Link the two end pieces of a robot's forearm so that they act as one stiff beam. The arm carries 20 kg, and an emergency stop bends the link with up to 600 N m at its elbow end.

Measure from the elbow piece's shoulder. The wrist piece's shoulder faces it at 470 mm. From each shoulder a round aluminium plug, 82.9 mm in diameter, reaches 50 mm toward the other. Each plug has four radial 8 mm holes, 25 mm from its shoulder and 90° apart, with those of both ends in line. They set the angle between the two ends. The shoulders are 98 mm across at the elbow and 90.5 mm at the wrist.

Power leads and an air hose run through the middle. People may touch the outside. Every gram here also loads the shoulder. 200 a year.

A beam that must be stiff, light and hollow is a tube. I take drawn 6061-T6, 90 mm outside with a 4 mm wall, and saw it to 470 mm. It weighs about 1.4 kg. Its outside nearly meets the smaller shoulder, so no sharp step is left there.

A drawn bore is not accurate enough for a bonded joint. Each end is therefore bored to 83 mm over 51 mm, which leaves 0.1 mm on the diameter for adhesive. The wall is 3.5 mm there.

Four 8 mm pins at each end fix the angle and back up the bond. Their holes are reamed in a jig that clocks both ends together. This is the weakest section: 600 N m gives about 34 MPa, or roughly 100 MPa at a hole's edge, well under the alloy's yield.

Chamfered mouths lead the plugs in without scraping off the adhesive. The outside is painted.

The part in FreeCAD (millimetres):

```python
"""Forearm tube."""

import math

import FreeCAD as App
import Part
from FreeCAD import Vector

LEAD_IN = 0.5
EDGE_BREAK = 0.3  # on cut edges that a hand meets
FOREARM = 740
FORE_TUBE = (90, 4)
PLUG_L = 50
TUBE_SKIM, LINK_PIN, LINK_PINS = 0.5, (8, 10), 4  # the tubes' ends are bored; flush pins clock each end piece and back up its bond
KNEE_REACH, WRIST_REACH = 112, 109
FORE_ROOT_L, FORE_TIP_L = 38, 11
FORE_TUBE_L = FOREARM - KNEE_REACH - FORE_ROOT_L - WRIST_REACH - FORE_TIP_L


def turned(profile):
    """Revolves (radius, z) points about z."""
    points = [Vector(x, 0, z) for x, z in profile]
    face = Part.Face(Part.makePolygon(points + points[:1]))
    return face.revolve(Vector(0, 0, 0), Vector(0, 0, 1), 360)


def hole(d, z0, z1, place):
    at, out = place
    return Part.makeCylinder(d / 2, z1 - z0, at + out * z0, out)


def break_mouth(d, place):
    """Countersinks a hole lightly; the direction of place points out of its mouth."""
    at, out = place
    return Part.makeCone(d / 2, d / 2 + 2 * EDGE_BREAK, 2 * EDGE_BREAK, at - out * EDGE_BREAK, out)


def tube_seat(tube):
    return tube[0] - 2 * (tube[1] - TUBE_SKIM)


def link_pins(tube, z):
    """Each place lies at a pin's outer end, and looks outward."""
    angles = [math.radians((k + 0.5) * 360 / LINK_PINS) for k in range(LINK_PINS)]
    directions = [Vector(math.cos(a), math.sin(a), 0) for a in angles]
    return [(out * (tube[0] / 2 - 0.1) + Vector(0, 0, z), out) for out in directions]


tube = FORE_TUBE
length = FORE_TUBE_L

r, bore, seat = tube[0] / 2, tube[0] / 2 - tube[1], tube_seat(tube) / 2
end = [(bore, PLUG_L + 1), (seat, PLUG_L + 1), (seat, LEAD_IN), (seat + LEAD_IN, 0), (r - EDGE_BREAK, 0), (r, EDGE_BREAK)]
part = turned(end + [(x, length - z) for x, z in reversed(end)])
for at in link_pins(tube, PLUG_L / 2) + link_pins(tube, length - PLUG_L / 2):
    part = part.cut(hole(LINK_PIN[0], -LINK_PIN[1], 1, at))
    part = part.cut(break_mouth(LINK_PIN[0], at))

result = part
Part.show(result)
```
